A flexible PFA drain tube, 10 mm outside, hangs from a drip pan and must end above a collecting tray. Something on the round aluminium housing beside it has to hold its lower end upright. The housing is 306 mm in diameter and straight for 52 mm of its height; the tube's axis stands 178 mm from the housing's centre, so 25 mm off its surface. The tube comes from a union 60 mm farther out, 147 mm above the top of whatever holds it; it is sprung into an S and pushes outward with about 20 N. It is threaded in from above and must come out again for cleaning. Water and slurry splash the place, and the robot's head carries it round at up to 240°/s. We need 200 a year.

The tube needs a loose eye on a short arm, fixed to a housing that is itself aluminium. So the guide is milled from 6061, welded on, and anodised together with the housing.

The eye's bore is 10.2 mm: the tube slides through by hand but can't lean far, since the guide is 15 mm tall. A 0.5 mm chamfer at the top leads the tube in.

Round the bore, 4.9 mm of metal remains. The arm widens from 20 mm at the eye to 24 mm at the housing, where its end is milled to the 153 mm radius, so the weld has a close joint. The outward push acts at the middle of the S, 147 / 2 + 15 / 2 = 81 mm above the guide's mid-height, so it makes 20 N × 81 mm = 1.6 N m at that joint. In a section 24 mm wide and 15 mm tall that is only about 2 MPa, so the size comes from handling and welding, not from strength.

The part in OpenSCAD (millimetres):

```openscad
// Tube guide. The origin is on the tube's axis, at the guide's underside;
// the housing's centre lies at X = -178.

$fn = 96;

LEAD_IN = 0.5;
HOUSING_D = 306;
TUBE_END_Y = 178;
TUBE_GUIDE_H = 15;
TUBE_GUIDE = [10, 13, 38];
TUBE_GUIDE_BORE = 10.2;
eps = 0.01;

// Two circles along X and the tangents between them.
module tapered(root_r, tip_r, length) {
    hull() {
        circle(r = root_r);
        translate([length, 0]) circle(r = tip_r);
    }
}

module lead_in(d, z) {
    translate([0, 0, z - LEAD_IN])
        cylinder(h = LEAD_IN + eps, r1 = d / 2, r2 = d / 2 + LEAD_IN + eps);
}

difference() {
    linear_extrude(TUBE_GUIDE_H)
        rotate(180) tapered(TUBE_GUIDE[0], TUBE_GUIDE[1], TUBE_GUIDE[2]);
    translate([-TUBE_END_Y, 0, -eps])
        cylinder(h = TUBE_GUIDE_H + 2 * eps, d = HOUSING_D, $fn = 720);
    translate([0, 0, -eps])
        cylinder(h = TUBE_GUIDE_H + 2 * eps, d = TUBE_GUIDE_BORE);
    lead_in(TUBE_GUIDE_BORE, TUBE_GUIDE_H);
}
```
